A small rod actuator bends a robot's wrist through a link.

- The link joins two 3 mm steel pins, 83 mm apart.
- At both ends it lies in a slot 3.3 mm wide. On the actuator the slot ends 4.5 mm beyond the pin's centre; at the hand it ends 8 mm behind the pin, toward the wrist's axis. With the wrist straight, the corner at that end stands 5.3 mm nearer the actuator than the pin does.
- The hand's pin is 19 mm from the wrist's axis. The actuator's pin runs on a straight line 27 mm from that axis, on the same side.
- It pushes and pulls, with 150 N at peak.
- The wrist moves 45° each way, several times in each show, and the link turns on both pins. Nobody will oil it.
- Indoors; on one of the robot's two forearms it is in plain view.
- Four a year.

Two plain holes turning on steel pins without oil call for a bearing metal, so the whole link is phosphor bronze and needs no bushes. It is cut by laser from 3 mm sheet, which leaves 0.3 mm of play in the slots. The holes are made in a jig, which sets the 83 mm.

Each end is a 3.5 mm radius round its pin. That keeps 1 mm from the floor of the actuator's slot. A link 7 mm wide all along would be too wide at the hand: with the wrist pushed to 45°, its edge would run 0.1 mm into the corner at the end of the slot, and the wrist would stop at about 44°. So the strip is narrowed to 6 mm between the round ends, which leaves 0.4 mm at that corner.

The holes are 3.1 mm. At peak the pins press with 150 / (3 x 3) = 17 MPa. Beside a hole, 3.9 x 3 mm of metal carries 13 MPa. In push, the slender direction buckles only at about 2.1 kN, so the straight strip needs no ribs.

CAD program (CadQuery, mm):

```python
"""Wrist link."""

import math
import cadquery as cq

LINK_PIN = 3
LINK_T = 3
WRIST_LINK_L = 83
WRIST_LINK_SLIM = 0.5  # off each edge of the strip, to pass the corner of the hand's slot


def make_link(length, pin, slim=0):
    """Between its round ends each edge stands back by slim."""
    r = pin / 2 + 2
    waist = r - slim + 2

    # a short straight joins each round end to a hollow of radius 2 centred at (2.5, waist)
    angle = math.atan2(waist, 2.5) + math.acos((r + 2) / math.hypot(2.5, waist))
    c, s = math.cos(angle), math.sin(angle)
    end_x, end_y = r * c, r * s
    hollow_x, hollow_y = 2.5 - 2 * c, waist - 2 * s
    edge_y = waist - 2

    return (
        cq.Workplane("XY")
        .moveTo(end_x, -end_y)
        .lineTo(hollow_x, -hollow_y)
        .tangentArcPoint((2.5, -edge_y), relative=False)
        .lineTo(length - 2.5, -edge_y)
        .tangentArcPoint((length - hollow_x, -hollow_y), relative=False)
        .lineTo(length - end_x, -end_y)
        .threePointArc((length + r, 0), (length - end_x, end_y))
        .lineTo(length - hollow_x, hollow_y)
        .tangentArcPoint((length - 2.5, edge_y), relative=False)
        .lineTo(2.5, edge_y)
        .tangentArcPoint((hollow_x, hollow_y), relative=False)
        .lineTo(end_x, end_y)
        .threePointArc((-r, 0), (end_x, -end_y))
        .close()
        .extrude(LINK_T)
        .faces(">Z")
        .workplane(origin=(0, 0, 0))
        .pushPoints([(0, 0), (length, 0)])
        .hole(pin + 0.1)
    )


result = make_link(WRIST_LINK_L, LINK_PIN, WRIST_LINK_SLIM)
```
